Please design the free-running front wheel of a 1/10-scale robot car. Distances are from the wheel's middle plane, outward positive.

- Two ball bearings, 5 × 11 × 4 mm, start at −4 and +5 mm. A 5 mm spacer, 7 mm in diameter, sits between their inner rings.
- An M4 lock nut clamps the inner rings from +9 mm. A socket wrench needs 11 mm diameter there.
- The rubber tyre has two beads, 56 mm inside diameter and 2.6 mm wide, at 8.2 to 10.8 mm either side of the middle. The rim may be 60 mm in diameter and 24 mm wide.
- The steering knuckle reaches into the wheel from behind. Keep 52 mm diameter free inboard of −4 mm.

The wheel carries 4 N when driving and 70 N when someone leans on the car. It turns at up to 1,700 rpm indoors. We need 200 a year.

The knuckle takes the inside of the wheel, so the disc goes to the outer side as a shallow dish, and the back stays open. A barrel 1.3 mm thick carries the rim, with a groove at each edge for the tyre's beads.

At 200 a year I sinter the wheel in PA12. Sintered bores aren't accurate enough for bearings, so both 11 mm seats are bored afterwards. The hub is 15 mm in diameter, which leaves 2 mm round them.

Between the seats stands a web with a 9 mm bore, clear of the spacer. Its faces are 0.2 mm back from each bearing. The nut then clamps inner rings and spacer only, and can't squeeze the balls.

The load line lies nearer the inner bearing, which takes 7/9 of 70 N, or 54 N. Over 11 × 4 mm that is 1.2 MPa. Five ribs, 1.2 mm thick, tie hub to barrel between five windows. A well, 13 mm wide at its mouth and a little narrower at the nut's seat, admits the wrench.

The model, in CadQuery:

```python
"""Front wheel."""

import cadquery as cq

WHEEL_BEARING = (5, 11, 4)
FRONT_RIM_R = 30
FLANGE, RIM_WALL, RIM_LIP, BEAD, DISH_DEPTH = 2, 1.3, 1.2, 2.6, 2.6
FRONT_RIM_HALF = 12
SPOKES, WINDOW_INSET, WINDOW, NUT_WELL_D = 5, 5, (5.6, 10), 13
FRONT_BEARINGS_AT = (-4, 5)
SEAT_FLOAT = 0.2
FRONT_DISH_BACK = FRONT_RIM_HALF - DISH_DEPTH


def spin(section):
    """Revolves a section in (radius, Z) about Z."""
    return section.close().revolve(360, (0, 0, 0), (0, 1, 0))


def rim(radius, half, nut_at):
    """Barrel with bead seats, and a shallow dish with five windows and a well for the nut."""
    bed, lip, rib, back, well = radius - FLANGE, half - RIM_LIP, half - RIM_LIP - BEAD, half - DISH_DEPTH, NUT_WELL_D / 2
    edge = lambda s: [(bed, s * (rib - 1)), (bed + 1.2, s * (rib - 1)), (bed + 1.2, s * rib), (bed, s * rib), (bed, s * lip), (radius, s * lip), (radius, s * half), (bed + 0.5, s * half), (bed - RIM_WALL, s * (half - 1.1))]
    barrel = spin(cq.Workplane("XZ").polyline([*edge(1), *reversed(edge(-1))]))
    dish = spin(
        cq.Workplane("XZ")
        .moveTo(0, nut_at - 2)
        .lineTo(well + 1.3, nut_at - 2)
        .lineTo(well + 1.3, back)
        .lineTo(bed - 0.5, back)
        .lineTo(bed - 0.5, back + 1.5)
        .threePointArc((17, back + 2.2), (well, back + 2.5))
        .lineTo(well - 0.8, nut_at)
        .lineTo(0, nut_at)
    )
    body = barrel.union(dish)
    base = radius - WINDOW_INSET
    window = (
        cq.Workplane("XY", origin=(0, 0, back))
        .polyline([(base - WINDOW[0], 0), (base, -WINDOW[1] / 2), (base, WINDOW[1] / 2)])
        .close()
        .extrude(half - back)
        .edges("|Z")
        .fillet(0.8)
    )
    for k in range(SPOKES):
        body = body.cut(window.rotate((0, 0, 0), (0, 0, 1), 360 * k / SPOKES))
    return body


inner, outer = FRONT_BEARINGS_AT
_, seat, width = WHEEL_BEARING
barrel, web = FRONT_RIM_R - FLANGE - 0.5, (inner + width + SEAT_FLOAT, outer - SEAT_FLOAT)

wheel = rim(FRONT_RIM_R, FRONT_RIM_HALF, outer + width)
wheel = wheel.union(cq.Workplane("XY", origin=(0, 0, inner)).circle(15 / 2).extrude(FRONT_DISH_BACK - inner))

spoke = (
    cq.Workplane("XZ")
    .polyline([(7, inner + 2), (barrel, 3), (barrel, FRONT_DISH_BACK), (7, FRONT_DISH_BACK)])
    .close()
    .extrude(0.6, both=True)
)
for k in range(SPOKES):
    wheel = wheel.union(spoke.rotate((0, 0, 0), (0, 0, 1), 360 * (k + 0.5) / SPOKES))

bore = [(seat + 0.8, inner), (seat, inner + 0.4), (seat, web[0]), (9, web[0]), (9, web[1]), (seat, web[1]), (seat, outer + width), (seat + 0.8, FRONT_DISH_BACK + 0.1)]
wheel = wheel.cut(
    spin(cq.Workplane("XZ").polyline([(0, inner), *[(d / 2, z) for d, z in bore], (0, FRONT_DISH_BACK + 0.1)]))
)

result = wheel
```
